Floor, back and roof of an indoor 400 A tap-off box that hangs on busbar trunking. 2,000 a year. In mm, from the middle of the back's lower edge (x right, z up):

- Box 700 x 400, 278 deep; end panels close both sides. The door's foam meets an edge 292 forward; water must drain outside it.
- Through the back: four-pole plug 38 x 170 at (-298, 192.5), 14 pin 29 to its right; earth contacts 25 x 68 at (-245.5, 147.5 and 237.5); 12 shafts at (-297.5, 332.5), (-282.5, 52.5); M8 screws at x ±180, z 58.5, 326.5.
- M5 fixings on the back: x -310, -274, z 88.5, 296.5; x ±166, ±194, z 92.5, 292.5; x -205, 151, z 186, 284; x -250, -224, z 60, 330; (-245.5, 98), (-245.5, 287), (-115, 98). The last three hold the earth bar, 25 wide, which bonds the box through bare metal.
- Floor: the door's earth lug at x 305, 220 forward, also on bare metal.
- Roof: M8 lifting eyes at x ±300, 100 forward, 500 N together.

One sheet folded into floor, back and roof leaves only the two end seams to weld and seal. I laser it from 1.2 mm DC01 and fold it on the brake with a 1.5 mm inside radius throughout. That thickness takes flush M5 clinch studs, which need 1.0 mm.

At the front, floor and roof turn in 18 mm and then run forward to 292 mm. The step is the rain gutter and the raised edge meets the foam. The front corners are mitred to meet the end panels.

All four poles pass one window, 40 x 172 mm, so no steel rings a single pole. The pin's slot runs into it. Windows leave 1 mm round the plug and earth contacts, and shaft holes are 13 mm. The eyes' holes are 8.5 mm; a plate welded under the roof has to spread their load. White powder protects the sheet after welding. The seats of the earth bar and of the door's earth lug are masked first, since powder there would insulate the box from earth.

The part in FreeCAD (millimetres):

```python
"""Shell. Bottom, back and top in one fold, with gutter and lip."""

import FreeCAD as App
import Part
from FreeCAD import Vector

WIDTH, HEIGHT, DEPTH, FACE = 700, 400, 278, 300
SHEET, BEND = 1.2, 1.5  # thickness and inside radius
STUD = 5  # flush clinch studs in the back: M5 needs a sheet of 1.0, and the powder coat seals their heads
GUTTER = 18
FOAM = 10
SQUEEZE = 0.35
DOOR_IN = FACE - SHEET
LIP = DOOR_IN - FOAM * (1 - SQUEEZE)
KNOB_Z = 241
EYES = [(x, -100) for x in (-300, 300)]
PITCH = 45
SEAT_X = (-232, 138)
POLES = [KNOB_Z + k * PITCH for k in (-2, -1, 0, 1)]  # N, L1, L2, L3
SEAT_STUDS = [(x, z) for x in (SEAT_X[0] + 27, SEAT_X[1] + 13) for z in (186, 284)]
LINK_RISE = 26
WALL = 2.5
PLUG_X, PLUG_Z = -298, sum(POLES) / 4 - LINK_RISE
TOWER = (33, 30)
KEY_X = 29
KEY_D = 14
PLUG_STUDS = [(x, z) for x in (-12, 24) for z in (-104, 104)]
SHIELD_Z = (74, 316)
SHIELD_STUDS = [(x, z) for x in (-250, -224) for z in (SHIELD_Z[0] - 14, SHIELD_Z[1] + 14)]
EARTH_X = PLUG_X + 52.5
EARTH_Z = 98
EARTH_W = 25
EARTH_FOOT = 34
EARTHS = [(EARTH_X, PLUG_Z + s * PITCH) for s in (-1, 1)]
CASE_STUDS = [(EARTH_X, 2 * PLUG_Z - EARTH_Z), (EARTH_X, EARTH_Z), (-115, EARTH_Z)]
RAIL_SPAN = 240
SADDLES, SADDLE_STUDS = (-180, 180), [(x, z) for x in (-14, 14) for z in (-100, 100)]
CLAW_SIDE = 12
CLAMP_Z = RAIL_SPAN / 2 + CLAW_SIDE + 2
CLAMPS = [(x, PLUG_Z + s * CLAMP_Z) for x in SADDLES for s in (1, -1)]
SHAFT_D = 12
LOCK_OUT = 20
LOCK_TOP, LOCK_LOW = (PLUG_Z + s * (RAIL_SPAN / 2 + LOCK_OUT) for s in (1, -1))
LOCKS = [(LOCK_LOW - WIDTH / 2, LOCK_TOP), (HEIGHT - LOCK_TOP - WIDTH / 2, LOCK_LOW)]  # so placed that one pattern of bracket, welded into the corner, carries either shaft
CORNERS = [(a, b) for a in (-1, 1) for b in (-1, 1)]


def moved(places, x, y):
    return [(x + a, y + b) for a, b in places]


def bent(points, t, r):
    """Section of a sheet that lies left of the line through points, with bends of inside radius r."""
    p = [Vector(0, y, z) for y, z in points]
    normal = Vector(1, 0, 0)
    first = normal.cross((p[1] - p[0]).normalize()) * t
    last = normal.cross((p[-1] - p[-2]).normalize()) * t
    sides = []
    for shift, start, end in ((0, p[0], p[-1]), (t, p[0] + first, p[-1] + last)):
        side = []
        for a, b, c in zip(p, p[1:], p[2:]):
            u, v = (b - a).normalize(), (c - b).normalize()
            left = u.cross(v).x > 0
            radius = r + t if left else r
            centre = b + (v - u) * radius
            radius += -shift if left else shift
            bend = Part.Arc(centre - v * radius, centre + (u - v).normalize() * radius, centre + u * radius)
            side += [Part.LineSegment(start, centre - v * radius).toShape(), bend.toShape()]
            start = centre + u * radius
        side.append(Part.LineSegment(start, end).toShape())
        sides.append(side)
    head = Part.LineSegment(p[0] + first, p[0]).toShape()
    tail = Part.LineSegment(p[-1], p[-1] + last).toShape()
    return Part.Face(Part.Wire(sides[0] + [tail] + sides[1][::-1] + [head]))


def holes(d, places, reach=12):
    """Cutters for round holes in the back."""
    return [Part.makeCylinder(d / 2, 2 * reach, Vector(x, -reach, z), Vector(0, 1, 0)) for x, z in places]


def windows(size, radius, places, reach=12):
    """Cutters for rounded openings in the back."""
    w, h = size
    openings = []
    for x, z in places:
        box = Part.makeBox(w, 2 * reach, h, Vector(x - w / 2, -reach, z - h / 2))
        openings.append(box.makeFillet(radius, [e for e in box.Edges if e.BoundBox.YLength > reach]))
    return openings


def mitre(outline):
    """Cutters for the four front corners; the outline is measured inward from a corner."""
    y = -(DEPTH - SHEET - BEND)
    corners = []
    for a, b in CORNERS:
        points = [Vector(a * (WIDTH / 2 - u), y, HEIGHT / 2 + b * (HEIGHT / 2 - v)) for u, v in outline]
        face = Part.Face(Part.makePolygon(points + points[:1]))
        corners.append(face.extrude(Vector(0, DEPTH - FACE, 0)))
    return corners


edge, root = SHEET + BEND, GUTTER - BEND
half = [(-LIP, GUTTER), (-DEPTH, GUTTER), (-DEPTH, 0), (0, 0)]
section = bent(half + [(y, HEIGHT - z) for y, z in half[::-1]], SHEET, BEND)
shell = section.translated(Vector(-(WIDTH - SHEET) / 2, 0, 0)).extrude(Vector(WIDTH - SHEET, 0, 0))
shell = shell.cut(
    mitre([(0, 0), (edge, 0), (edge, edge), (root, root), (GUTTER, root), (GUTTER, 2 * GUTTER), (0, 2 * GUTTER)])
)
shell = shell.cut([Part.makeCylinder(8.5 / 2, 24, Vector(x, y, HEIGHT - 12)) for x, y in EYES])
shell = shell.cut(
    windows((TOWER[0] + 2 * WALL + 2, 3 * PITCH + TOWER[1] + 2 * WALL + 2), 3, [(PLUG_X, PLUG_Z)])
)
shell = shell.cut(windows((KEY_X + KEY_D + 2, KEY_D + 2), 6, [(PLUG_X + KEY_X / 2, PLUG_Z)]))
shell = shell.cut(windows((EARTH_W + 2, 2 * EARTH_FOOT + 2), 2, EARTHS))
shell = shell.cut(holes(SHAFT_D + 1, LOCKS))
shell = shell.cut(holes(8.5, CLAMPS))
shell = shell.cut(holes(STUD, moved(PLUG_STUDS, PLUG_X, PLUG_Z) + SEAT_STUDS + SHIELD_STUDS + CASE_STUDS))
shell = shell.cut(holes(STUD, [place for x in SADDLES for place in moved(SADDLE_STUDS, x, PLUG_Z)]))

result = shell
Part.show(result)
```
